This is the engine cowl of a toy light aircraft, with the frame of its windscreen. Datum: y aft, z up from the table, x from the middle.

- Cabin: front end at y = -24, 59 wide, z = 30 to 65. A spigot, 55.5 x 31.5 and 3 thick, stands out of it from z = 31.75. Its middle is open from below, 40 wide and up to z = 45.5, to straddle the nose leg and its ledge.
- Windscreen: between walls at x = ±26.5, rising at 37° from z = 65 to 82. Its pane is 41.7 x 20.7 x 1.5 and must lie flush.
- Propeller: axis at z = 53.5, washer face at y = -66.5. Its M3 screw ends at y = -60 in a lock nut, 5.5 across flats and 4 high.
- Nose leg: 6 thick, enters from behind on the middle line, reaches y = -36 and z = 38, and hooks forward to y = -43 over a ledge at z = 35.
- Load: 50 N aft on the propeller's axis.
- Rounded, painted, five a year.

The cowl curves both ways and needs a nut seat, a ledge and a window frame inside. A formed skin would need a mould and three glued inserts. At five a year I sinter it in PA12 as one shell, with a 1.6 mm wall that slips over the spigot.

The front wall is 2.5 mm thick and backed by a 12 mm boss. A hexagonal pocket, 5.8 mm across flats, opens to the rear, so the nut goes in from inside and can't turn. It is glued in with epoxy before the cowl goes on the cabin, or the screw would push it out to the rear. The washer spreads 50 N over about 29 mm², less than 2 MPa. A 2 mm keel ties the boss to the ledge below.

The ledge is a solid step 14 mm wide, slotted 6.3 mm for the leg, whose hook then rests on its front part. The windscreen frame is 52.7 mm wide, to pass between the walls. Its seat is 1.5 mm deep with a 1.2 mm ledge behind, so the pane lies flush and is backed all round.

The model, in build123d:

```python
"""Nose."""

import math
from build123d import *

SHEET = 3
THICK_SHEET = 6
PANE_T = 1.5
PRINT_FIT = 0.15  # a side, where a printed piece mates
M3_CLEAR = 3.4
WING_Z = 82  # underside
HALF_W = 29.5
INNER = HALF_W - SHEET
FLOOR_Z = 30
CABIN_FRONT = -24
COWL_Z = 65
SCREEN_ANGLE = 37
SCREEN_L = (WING_Z - COWL_Z) / math.sin(math.radians(SCREEN_ANGLE))
PILLAR_R, SILL_R = 3, 1
SCREEN_PANE_W, SCREEN_PANE_L, SCREEN_PANE_R, SCREEN_PANE_AT = 42, 21, 3, 14.5
PANE_LEDGE = 1.2  # behind each pane
NOSE_ROWS = [
    (CABIN_FRONT, HALF_W, FLOOR_Z, COWL_Z, SILL_R, PILLAR_R),
    (-32, HALF_W, 30.1, 64.7, 1.5, 3.2),
    (-40, 29.3, 30.7, 64.2, 2.8, 3.5),
    (-47, 29, 31.8, 63.5, 4.5, 3.8),
    (-53, 28.4, 33.6, 62.7, 6.2, 4.1),
    (-58, 27.4, 36, 62, 7.4, 4.3),
    (-62, 25.8, 39, 61.3, 7.8, 4.4),
    (-65, 23.2, 42.8, 60.2, 7.2, 4.4),
    (-66.5, 19, 47, 58.2, 5.5, 4),
]
NOSE_FRONT = NOSE_ROWS[-1][0]
NOSE_WALL, NOSE_FRONT_WALL = 1.6, 2.5
NOSE_BOSS_D, NOSE_BOSS_L, NOSE_KEEL_T = 12, 6, 2
NOSE_STEP_W, NOSE_STEP_L, NOSE_STEP_Z = 14, 20, 35  # the nose leg's seat
PROP_Z = 53.5
TAIL_R = 1
NOSE_LEG_FRONT = -36
NUT_AF = 5.5
BASE = (Align.CENTER, Align.CENTER, Align.MIN)
STANDING = (Align.CENTER, Align.MIN)
AFTWARD = (Align.CENTER, Align.MIN, Align.MIN)


def up_slope(start, angle, run):
    return (start[0] + run * math.cos(math.radians(angle)), start[1] + run * math.sin(math.radians(angle)))


SCREEN = Location((0, CABIN_FRONT, COWL_Z), (SCREEN_ANGLE, 0, 0)) * Location((0, 0, -SHEET))


def station(y):
    """The cross plane at y; its normal points forward."""
    return Plane.XZ.offset(-y)


def section(y, half, bottom, top, lower_r, upper_r):
    with BuildSketch(station(y)) as outline:
        with Locations((0, bottom)):
            Rectangle(2 * half, top - bottom, align=STANDING)
        fillet(outline.vertices().group_by(Axis.Y)[0], lower_r)
        fillet(outline.vertices().group_by(Axis.Y)[-1], upper_r)
    return outline.sketch


def inside(y, half, bottom, top, lower_r, upper_r, wall):
    """The row of the room behind a wall."""
    return y, half - wall, bottom + wall, top - wall, max(lower_r - wall, TAIL_R), max(upper_r - wall, TAIL_R)


def nose_room():
    """What is hollow: all but the skin, the boss for the propeller's nut, the keel under it, and the nose leg's step."""
    share = (NOSE_FRONT + NOSE_FRONT_WALL - CABIN_FRONT) / (NOSE_ROWS[-2][0] - CABIN_FRONT)
    with BuildPart() as room:
        loft([section(*inside(CABIN_FRONT + share * (y - CABIN_FRONT), *row, NOSE_WALL)) for y, *row in NOSE_ROWS[:-1]])
        with Locations(Plane((0, NOSE_FRONT, PROP_Z), z_dir=(0, 1, 0))):
            Cylinder(NOSE_BOSS_D / 2, NOSE_BOSS_L, align=BASE, mode=Mode.SUBTRACT)
        with Locations((0, CABIN_FRONT - NOSE_STEP_L, FLOOR_Z)):
            Box(NOSE_STEP_W, NOSE_STEP_L, NOSE_STEP_Z - FLOOR_Z, align=AFTWARD, mode=Mode.SUBTRACT)
        with BuildSketch(Plane.YZ):
            Polygon((NOSE_FRONT, FLOOR_Z), (CABIN_FRONT - NOSE_STEP_L, FLOOR_Z), (CABIN_FRONT - NOSE_STEP_L, NOSE_STEP_Z),
                    (NOSE_FRONT + NOSE_BOSS_L, PROP_Z - NUT_AF), (NOSE_FRONT, PROP_Z), align=None)
        extrude(amount=NOSE_KEEL_T / 2, both=True, mode=Mode.SUBTRACT)
    return room.part


def windscreen_frame():
    """Rises from the cowl's top wall, between the cabin's sides."""
    head = up_slope((CABIN_FRONT, COWL_Z), SCREEN_ANGLE, SCREEN_L)
    back = up_slope(head, SCREEN_ANGLE - 90, SHEET)
    sill = COWL_Z - NOSE_WALL
    with BuildPart() as frame:
        with BuildSketch(Plane.YZ):
            Polygon((CABIN_FRONT, sill), (back[0] - (back[1] - sill) / math.tan(math.radians(SCREEN_ANGLE)), sill), back, head, (CABIN_FRONT, COWL_Z), align=None)
        extrude(amount=INNER - PRINT_FIT, both=True)
        for inset, depth in ((0, PANE_T), (PANE_LEDGE, SHEET)):
            with BuildSketch(Plane(SCREEN).offset(SHEET)):
                with Locations((0, SCREEN_PANE_AT)):
                    RectangleRounded(SCREEN_PANE_W - 2 * inset, SCREEN_PANE_L - 2 * inset, SCREEN_PANE_R - inset)
            extrude(amount=-depth, mode=Mode.SUBTRACT)
    return frame.part


with BuildPart() as nose:
    loft([section(*row) for row in NOSE_ROWS])
    add(nose_room(), mode=Mode.SUBTRACT)
    add(windscreen_frame())
    with BuildSketch(station(CABIN_FRONT)):  # notch for the nose leg
        with Locations((0, FLOOR_Z)):
            Rectangle(THICK_SHEET + 2 * PRINT_FIT, 2 * (NOSE_STEP_Z + SHEET - FLOOR_Z))
    extrude(amount=CABIN_FRONT - NOSE_LEG_FRONT + PRINT_FIT, mode=Mode.SUBTRACT)
    with BuildSketch(station(NOSE_FRONT + NOSE_FRONT_WALL)):  # pocket for the propeller's nut
        with Locations((0, PROP_Z)):
            RegularPolygon(NUT_AF / 2 + PRINT_FIT, 6, major_radius=False)
    extrude(amount=-NOSE_BOSS_L, mode=Mode.SUBTRACT)
    with Locations(Plane((0, NOSE_FRONT, PROP_Z), z_dir=(0, -1, 0))):
        Hole(M3_CLEAR / 2, NOSE_BOSS_L)

result = nose.part
```
